- Needed: 300 a year, two in each robot arm, at shoulder and elbow.
- Job: take a motor pinion's drive to the input shaft of a reducer.
- Pinion: 22 teeth, module 2.5, 20°, centres 85 mm apart. Backlash 0.08 mm, half from each gear.
- Shaft: 75.01 mm outside, 58 mm bore, with a 12 mm key. Measured from its circlip, the seat runs from 0 to 32 mm, where an 84 mm shoulder stands. The pinion's teeth cover -1 to 34 mm.
- Torque on this gear: 115 N m rated and 282 N m at the motor's peak, reversing; 1,435 rpm.
- The fit should carry twice the peak torque without help from the key.
- Round room of 250 mm, filled with grease.

Centres of 85 mm at module 2.5 make 68 teeth together, so this gear has 46, with a 120 mm tip. It fills the 32 mm between circlip and shoulder, and the wider pinion covers it at both ends.

At peak the teeth carry 282 / 0.0575 = 4.9 kN. Over 32 mm, with a form factor of 0.4, that is about 150 MPa at the root. The gear is 16MnCr5, turned, broached, hobbed and case-hardened, with flanks ground afterwards.

The bore is ground to 74.97 mm and shrunk on, 0.04 mm tight. On this hollow shaft that gives about 17 MPa, and at a friction of 0.12 some 590 N m, about twice the peak. The 12 mm keyway is only security, and leaves 13 mm of rim under the teeth. A plain disc with no hub or web is enough.

The part in CadQuery (millimetres):

```python
"""Input gear."""

import math
import cadquery as cq

EDGE = 0.5
BACKLASH = 0.04

MODULE, COUNT, WIDTH = 2.5, 46, 32
PITCH_RADIUS = MODULE * COUNT / 2
TIP = MODULE * (COUNT + 2)
BORE = 75
KEY_WIDTH, KEY_DEPTH = 12, 3.3  # DIN 6885 width, depth in hub


def polar(radius, angle):
    return radius * math.cos(math.radians(angle)), radius * math.sin(math.radians(angle))


def shrunk(d):
    """The P7 bore of a hub that is warmed and shrunk on a shaft of d."""
    return d - (0.02 if d <= 30 else 0.03)


def involute(a):
    return math.tan(a) - a


def half(r):
    """Half a tooth's angle at that radius, without backlash."""
    pressure = math.radians(20)
    base = PITCH_RADIUS * math.cos(pressure)
    return math.degrees(math.pi / 2 / COUNT + involute(pressure) - involute(math.acos(base / r)))


def flank():
    """(radius, half the tooth's angle) from the root to past the tip."""
    radii = [PITCH_RADIUS + MODULE * 2.5 * (k / 6 - 0.5) for k in range(7)]
    return [(r, half(r) - math.degrees(BACKLASH / 2 / PITCH_RADIUS)) for r in radii]


# The blank, each free edge chamfered
blank = (
    cq.Workplane("XY")
    .circle(TIP / 2)
    .circle(shrunk(BORE) / 2)
    .extrude(WIDTH)
    .faces("|Z")
    .edges()
    .chamfer(EDGE)
)

# Involute teeth of 20 degrees, one of them centred on +x
step = 360 / COUNT
near = [polar(r, angle) for r, angle in flank()]
far = [polar(r, step - angle) for r, angle in reversed(flank())]
gap = (
    cq.Workplane("XY")
    .moveTo(*near[0])
    .spline(near[1:], includeCurrent=True)
    .lineTo(*far[0])
    .spline(far[1:], includeCurrent=True)
    .close()
    .extrude(WIDTH)
    .val()
)
gaps = cq.Workplane("XY").polarArray(0, 0, 360, COUNT).eachpoint(lambda loc: gap.moved(loc))

# A keyway broached on the +x side of the bore
keyway = cq.Workplane("XY").box(BORE / 2 + KEY_DEPTH, KEY_WIDTH, WIDTH, centered=(False, True, False))

result = blank.cut(gaps).cut(keyway)
```
